Open tube ends on the station's frame and on its metering stands collect dirt and have sharp edges. Please design the closure.

It must fit steel tubes 76.2 mm square outside. Some have 3.96 mm walls and outer corners of 5.9 mm radius; others have 4.76 mm walls and 7.1 mm corners. It sits on the sawn end, stays there for good and is painted over with the frame. Nothing may stand out past the tube's sides, because plates and covers lie against them. Along the tube there is 4 mm to spare. It carries no load. Sixty a year.

A flat square of S235, cut by laser, welds to the tube and takes the same paint. One size serves both walls.

The side is 73.2 mm, so the cap stands back 1.5 mm from the tube's faces all round. That ledge takes a small fillet weld without a bead that stands out past the sides. The opening is 68.3 mm in the thinner tube and 66.7 mm in the thicker, so the cap still rests on at least 2.4 mm of wall on every side.

Corners of 6 mm radius follow the tube's own and keep the ledge open round the bend. The sheet is 3.04 mm thick and stays within the 4 mm allowed.

The part in FreeCAD (millimetres):

```python
"""Tube cap."""

import FreeCAD as App
import Part
from FreeCAD import Vector

T3 = 3.04
BEAM_TUBE = (76.2, 76.2, 3.96)


def plate(x, y, thickness, radius=3):
    box = Part.makeBox(x, y, thickness, Vector(-x / 2, -y / 2, 0))
    corners = [
        e for e in box.Edges
        if abs(e.Vertexes[0].X - e.Vertexes[-1].X) < 1e-6
        and abs(e.Vertexes[0].Y - e.Vertexes[-1].Y) < 1e-6
    ]
    return box.makeFillet(radius, corners)


cap = plate(BEAM_TUBE[0] - 3, BEAM_TUBE[1] - 3, T3, 6)

result = cap
Part.show(result)
```
